Twenty of these are needed a year. Each locks a height-adjustable handrail post by engaging a groove in its rod.

Distances run outward from the groove's floor.

- Rod: 35 mm across, upright. Grooves every 50 mm are 2.5 deep, with a 4 mm radius, and 7.4 wide at the mouth.
- The bolt slides level in a 14.25 mm bore.
- Behind it a cam pushes a cup: head 14 across, its underside at 19 mm when shut; skirt 10.9 across and 12 long, pointing at the rod. Opening the cam lets the cup back 5 mm.
- A spring between bolt and cup head is 8.5 across, 19.5 long when free, and 18 N/mm. It should press with about 100 N when shut.
- Shut, the bolt may yield 1 mm at most under 740 N along the rod. Open, it must click from groove to groove.
- Indoors, without lubrication.

So that the bolt clicks when open, its nose is a cone; to hold when shut, the cup must block its way back. The 45° cone grows to 7.4 mm, the width of the groove's mouth. Behind it the face slopes back, so only the cone touches the rod.

At 45° the 740 N pushes the bolt back with about the same force, more than the spring holds. The bolt's tail therefore ends 0.8 mm short of the cup's head. After that play it is solid, with 1.4 mm of nose still in the groove.

An 11 mm bore takes the skirt. Its flat floor lies 5 mm from the groove's floor, which squeezes the spring to 14 mm: 5.5 × 18 = 99 N. The bolt is turned from stainless 303, which slides bare, with no coating to use up the clearance.

CAD program (CadQuery, mm):

```python
"""Lock bolt. Its cone sits in a groove of the post rod. Shut, the cup bars its way back; open, it clicks from groove to groove."""

import cadquery as cq

GROOVE_DEPTH = 2.5
BOLT_D = 14
BOLT_L = 21
BOLT_NOSE = 5
CUP_D = 11
CUP_HEAD = 2
CUP_GAP = 0.8

tail = BOLT_L - CUP_HEAD - CUP_GAP

result = (
    cq.Workplane("XZ")
    .moveTo(0, 0.3)
    .lineTo(3 / 2, 0.3)
    .lineTo(7.4 / 2, GROOVE_DEPTH)
    .lineTo(BOLT_D / 2, 3.5)
    .lineTo(BOLT_D / 2, tail - 0.3)
    .lineTo(BOLT_D / 2 - 0.3, tail)
    .lineTo(CUP_D / 2, tail)
    .lineTo(CUP_D / 2, BOLT_NOSE)
    .lineTo(0, BOLT_NOSE)
    .close()
    .revolve(360, (0, 0), (0, 1))
)
```
